The drone's nose hatch is a thin formed shell, 0.6 mm thick, held by a latch on each flank and one screw at the nose. Between them its flanks can spread, and then the foam seal round its edge leaks. Design a stiffener that holds the flanks in.

Take the hatch's lower edge as the datum. At the chosen station, 170 mm ahead of the latches and about 220 mm behind the nose screw, the shell is 325 mm wide inside at that edge and rises 112 mm. The seal and its ledge run inside the flanks up to 8 mm above the datum. The seal is a closed-cell foam strip 6 mm wide and 3 mm thick, which the shut hatch squeezes by 1 mm. Two battery packs, together 155 mm wide, reach 17 mm above it in the middle, and the hatch lifts straight up off them. The stiffener is bonded in. Loads are the seal's outward push and handling. Petrol vapour and damp are possible. We build 60 a year.

The flanks need bending stiffness across the hatch, but the middle must stay open for the batteries. An arch that follows the shell can do both, if its band is deep enough. I cut it from 3 mm plywood by laser, because the curve then comes straight from the shell's section and needs no tool. It needs fuel-proof varnish against vapour and damp.

The band is about 45 mm deep. Its second moment is 3 x 45³ / 12 = 22,800 mm⁴; a 100 mm wide strip of the 0.6 mm shell has only 1.8. The outer edge lies 0.15 mm inside the shell, which leaves room for glue along the whole arch.

The seal's push sets that depth. Foam squeezed by a third presses with about 30 kPa, or 0.18 N per mm of seal, so some 190 mm of flank puts 34 N on each foot. A band only 12.25 mm deep has 3 x 12.25³ / 12 = 460 mm⁴. The square of the lever above the seal, summed along half its arch, is 1.23 x 10⁶ mm³; with plywood at 8000 N/mm² each foot would open by 1.23 x 10⁶ / (8000 x 460) = 0.33 mm per newton. That would be 11 mm, so the seal would lose nearly all of its 1 mm squeeze. The middle line of the 45 mm band lies lower, which brings the sum down to 0.77 x 10⁶ mm³, and each foot bends out by 34 x 0.77 x 10⁶ / (8000 x 22,800) = 0.14 mm. The inside edge still clears the packs by about 38 mm at the sides and 50 mm above.

The hoop alone doesn't save the seal. Between latch, hoop and nose lie 170 and 220 mm of flank, and the thin shell is far too limp to bring the push to the feet. So I ask the hatch's designer for a 3 mm plywood strip, 25 mm wide, along each flank from latch to hoop and from hoop to nose. It lies level like a shelf: its outer edge is cut to the shell's curve and glued to it, its underside is level with the feet, and its ends are butted and glued to the hoop. The front strips stop 20 mm short of the middle, clear of the bracket that takes the nose screw. With 3 x 25³ / 12 = 3,900 mm⁴ a strip bows by 5 x 0.18 x 220⁴ / (384 x 8000 x 3,900) = 0.18 mm over the longer span. Glued flat against the shell it would have only 25 x 3³ / 12 = 56 mm⁴, and would bow by 12 mm. The model below is the hoop alone; until the hatch has these strips, its flanks can still bow off the seal between latch, hoop and nose.

Both feet end 9 mm above the hatch's edge, so they pass 1 mm over the seal's ledge when the hatch goes down. The inside edge stands about 117 mm from the middle near the feet, well clear of the packs.

CAD program (CadQuery, mm):

```python
"""Hatch hoop."""

import math
import cadquery as cq

HATCH_SKIN = 0.6
GLUE = 0.15
DRAFT = 0.025  # the slope of a forming tool's wall
FRAME = 4
FIREWALL = 6
FIREWALL_Y = -326
POD_END_Y = FIREWALL_Y + FIREWALL + GLUE
POD_ROWS = [(POD_END_Y - 14, 111, 108, 84, 0.55), (-254, 133, 134, 101, 0.65), (-162, 144, 151, 107, 0.7), (-60, 149, 157, 103, 0.7), (40, 152, 157, 102, 0.7), (140, 154, 155, 105, 0.7), (300, 160, 150, 111, 0.65),
            (480, 165, 146, 114, 0.6), (590, 162, 134, 112, 0.6), (680, 147, 111, 100, 0.6), (740, 118, 80, 76, 0.55), (773, 72, 44, 43, 0.4), (785, 18, 9, 9, 0.1)]
HOOP_Y = 560
TRAY = 3
SEAL_W = 6


def even(rows, step):
    """Rows at even steps, on curves that pass through the given ones and never overshoot them."""
    steps = [math.hypot(b[0] - a[0], max(abs(v - u) for u, v in zip(a[1:4], b[1:4]))) for a, b in zip(rows, rows[1:])]
    rates = [[(v - u) / h for u, v in zip(a, b)] for a, b, h in zip(rows, rows[1:], steps)]
    slopes = [rates[0], *([2 * p * q / (p + q) if p * q > 0 else 0 for p, q in zip(a, b)] for a, b in zip(rates, rates[1:])), rates[-1]]
    out, count = [], round(sum(steps) / step)
    for i in range(count + 1):
        s, k = i * sum(steps) / count, 0
        while k < len(steps) - 1 and s > steps[k]:
            s, k = s - steps[k], k + 1
        t, h = s / steps[k], steps[k]
        out.append([(1 + 2 * t) * (1 - t) ** 2 * a + t * (1 - t) ** 2 * h * p + t * t * (3 - 2 * t) * b + t * t * (t - 1) * h * q for a, b, p, q in zip(rows[k], rows[k + 1], slopes[k], slopes[k + 1])])
    return out


def arch(half, high, full):
    """Control points (x, z) of half a section: fullness 0 is an ellipse, 1 nearly square."""
    side, shoulder = 0.63 + 0.27 * full, 0.66 + 0.29 * full
    right = [(half, 0), (half - DRAFT * side * abs(high), side * high), (shoulder * half, (3.2 - side) / 2 * high)]
    return right + [(-x, z) for x, z in right[::-1]]


def hull(rows, step, inset=0.0):
    """A smooth body along y. With inset: the room inside."""
    rows, wires = even(rows, step), []
    for k, (y, *sizes, full) in enumerate(rows):
        a, b = rows[max(k - 1, 0)], rows[min(k + 1, len(rows) - 1)]
        slopes = [(b[i] - a[i]) / (b[0] - a[0]) for i in (1, 2, 3)]
        shift = inset * math.sin(math.atan(sum(slopes) / 3))
        half, depth, height = (size + s * shift - inset * math.hypot(1, s) for size, s in zip(sizes, slopes))
        upper, lower = ([cq.Vector(x, y + shift, z) for x, z in arch(half, high, full)] for high in (height, -depth))
        wires.append(cq.Wire.assembleEdges([cq.Edge.makeBezier(upper), cq.Edge.makeBezier(lower[::-1])]))
    return cq.Solid.makeLoft(wires)


pod = hull(POD_ROWS, 36, HATCH_SKIN + GLUE)


def pod_section(y):
    """The pod's room where a plane across y cuts it, laid flat."""
    plane = cq.Face.makePlane(2000, 2000, cq.Vector(0, y, 0), cq.Vector(0, -1, 0))
    face = pod.intersect(plane).Faces()[0]
    return face.translate(cq.Vector(0, -y, 0)).rotate(cq.Vector(0, 0, 0), cq.Vector(1, 0, 0), -90)


HOOP_BAND, HOOP_FULL = 45, 0.6  # the band's depth, which holds the flanks against the seal's push, and the shell's fullness at the hoop
SILL_T = FRAME

foot = SILL_T / 2 + SEAL_W + 1

# The inside edge is an arch like the shell's, smaller by the band's depth
room = pod_section(HOOP_Y).BoundingBox()
inside = arch(room.xmax - HOOP_BAND, room.ymax - HOOP_BAND, HOOP_FULL)
window = cq.Workplane("XY").bezier(inside).close().extrude(TRAY)

outline = min((pod_section(HOOP_Y - end * TRAY / 2) for end in (1, -1)), key=lambda face: face.Area())
below = cq.Workplane("XY").box(400, 200 + foot, TRAY, centered=False).translate((-200, -200, 0))

result = (
    cq.Workplane("XY")
    .newObject([outline.outerWire()])
    .toPending()
    .extrude(TRAY)
    .cut(window)
    .cut(below)
    .translate((0, 0, -TRAY / 2))
)
```
